Two 4 mm camera cables run in a groove under the lift base of a driverless truck, and nothing yet keeps them from hanging out onto the floor. Please close the groove.

Take the lift axis at the base's underside as datum, x to the left. The groove is 14 wide and 5 deep. It runs along y = 0 from the edge of a 90 mm bore to the base's right edge at x = −170. The base has M4 threads, 8 deep, at x = −95 and −158, y = ±14. Flush screw heads, 18 across, lie at x = −67, y = ±18.

The ground is 30 mm below, and at least 25 must stay free. The cover carries only the cables' weight. It must come off for a cable change, and its edges must not cut them. We need 2,000 a year.

With only two cables to hold up, a flat 1.5 mm sheet of 5052 is enough. It is laser cut, so it needs no tool, and tumbled so that no burr meets the cables. It stays bare.

It measures 124 × 44 mm and runs from the bore's edge at x = −45 to x = −169, just inside the base's edge. The cables are shut in along the groove and still free to turn down from the bore. The sheet passes over the flush screw heads without needing cut-outs.

Four 4.5 mm holes match the threads, with nearly 6 mm of metal between each hole and the long edge. Button-head M4 × 8 screws stand 2.2 mm proud. Together with the sheet that is 3.7 mm, and 26.3 mm remain above the ground. The corners are rounded to 4 mm.

The model, in FreeCAD:

```python
"""Groove cover. z points up from its lower face, so the base's underside lies at z = 1.5."""

import FreeCAD as App
import Part
from FreeCAD import Vector

CLEAR = {3: 3.4, 4: 4.5, 5: 5.5, 6: 6.6, 8: 9}
BOTH = (1, -1)
GROOVE_COVER, GROOVE_COVER_X = (124, 44, 1.5), -107  # it shuts the cameras' cables into their groove
GROOVE_SCREWS = [(x, j * 14) for x in (-95, -158) for j in BOTH]


def round_holes(shape, holes, depth):
    return shape.cut([Part.makeCylinder(d / 2, depth + 2, Vector(x, y, -1)) for x, y, d in holes])


length, width, thickness = GROOVE_COVER
cover = Part.makeBox(length, width, thickness, Vector(GROOVE_COVER_X - length / 2, -width / 2, 0))
corners = [e for e in cover.Edges if e.BoundBox.ZLength > thickness / 2]
cover = cover.makeFillet(4, corners)
cover = round_holes(cover, [(*p, CLEAR[4]) for p in GROOVE_SCREWS], thickness)

result = cover
Part.show(result)
```
